In a fishing reel's counter, this piece brings the last gear step down to a small pinion beside the first number drum. Measured down from the mouth of a 2.2 mm socket in the cover, which is 2.75 mm deep, the driving pinion (23 teeth, module 0.5, axis 16.75 mm away) spans 0.45 to 2.75 mm. The reset cage swings 35° on this piece, with a collar from 2.35 to 9.45 mm whose bore narrows from 3.8 to 3.67 mm; its spring pushes it sideways with some 10 N. The output pinion's hole, 2.9 mm with flats 2.3 mm apart, runs from 27.85 to 30.45 mm, where a fixed 2 mm pin that carries the pinion ends. In between, other pinions leave a 4.9 mm wide space. The step must be 44:23. Light grease, damp salt air; 30,000 a year.

The wheel and the shaft are one moulding in glass-filled PBT. A long plastic shaft under a side push needs the filler's stiffness, and a separate steel one would need a key at each end.

The wheel has 44 teeth, 1.8 mm wide. Above it a 2 mm journal runs in the cover's socket. Below, the shaft starts at 3.65 mm and narrows by 0.5° a side, which lets it out of the mould and follows the collar's bore, so the clearance stays 0.075 mm a side along the whole collar. It stays well inside the 4.9 mm space.

At the bottom it steps down to 2.8 mm with flats 2.2 mm apart, which enter the output pinion by 2.1 mm. It stops 0.5 mm short of the fixed pin, so the two never jam end to end. The pinion, turning on that pin, steadies the shaft's lower end.

The part in CadQuery (millimetres):

```python
"""Counter shaft. The last wheel of the reduction, with the shaft on which the collar of the rocker, the reset cage, swings.

z points up, toward the cover; the mouth of the cover's socket lies at z = 41.65.
"""

import math
import cadquery as cq

WALL = 1.8
PLAY = 0.2
PLATE_Z = 34.5
DECK_Z = 45.5
FINE = 0.5
STEP_N = (44, 23)
STEP_W = 1.8
STEP_PITCH = 2.3
STEP_Z = [PLATE_Z + 0.3 + k * STEP_PITCH for k in range(3)]
AXLE_D = 2
CARRY_Z = 9.3
CARRY_W = 4.5
ROCKER_BORE = 3.8
PIVOT_PIN_Z = 11.2


def polar(r, angle):
    return r * math.cos(math.radians(angle)), r * math.sin(math.radians(angle))


def level(z):
    return cq.Workplane("XY", origin=(0, 0, z))


def teeth(plane, module, count, pressure=20, backlash=0.12):
    """Involute spur teeth, the first on +x."""
    a, pitch = math.radians(pressure), module * count / 2
    base, root, tip = pitch * math.cos(a), pitch - module * 1.25, pitch + module
    involute = lambda t: math.tan(t) - t
    thickness = module * (math.pi / 2 - backlash)
    half = lambda r: math.degrees(thickness / (2 * pitch) + involute(a) - involute(math.acos(base / r)))
    step, flank = 360 / count, (root + tip) / 2
    outline = plane.moveTo(*polar(root, -half(root)))
    for middle in (k * step for k in range(count)):
        outline = (
            outline
            .threePointArc(polar(flank, middle - half(flank)), polar(tip, middle - half(tip)))
            .threePointArc(polar(tip, middle), polar(tip, middle + half(tip)))
            .threePointArc(polar(flank, middle + half(flank)), polar(root, middle + half(root)))
            .threePointArc(polar(root, middle + step / 2), polar(root, middle + step - half(root)))
        )
    return outline.close()


wheel, pinion = STEP_Z[2], CARRY_Z + CARRY_W
gear = teeth(level(wheel), FINE, STEP_N[0]).extrude(STEP_W)

axle = (
    level(wheel + STEP_W)
    .circle(AXLE_D / 2)
    .extrude(DECK_Z - WALL + PLAY - (wheel + STEP_W))
    .faces(">Z").edges().fillet(0.4)
)

# The rocker's journal narrows downwards by a draft of 0.5 degrees.
journal_r, journal_end = (ROCKER_BORE - 0.15) / 2, pinion + 0.3
end_r = journal_r - (wheel - journal_end) * math.tan(math.radians(0.5))
journal = (
    cq.Workplane("XZ")
    .polyline([(0, journal_end), (end_r, journal_end), (journal_r, wheel), (0, wheel)])
    .close()
    .revolve(360, (0, 0, 0), (0, 1, 0))
)

flats_z = PIVOT_PIN_Z + 0.5
flats = (
    level(flats_z)
    .circle(2.8 / 2)
    .extrude(journal_end - flats_z)
    .intersect(level(flats_z).rect(2 * 2.8, AXLE_D + 0.2).extrude(journal_end - flats_z))
)

result = gear.union(axle).union(journal).union(flats)
```
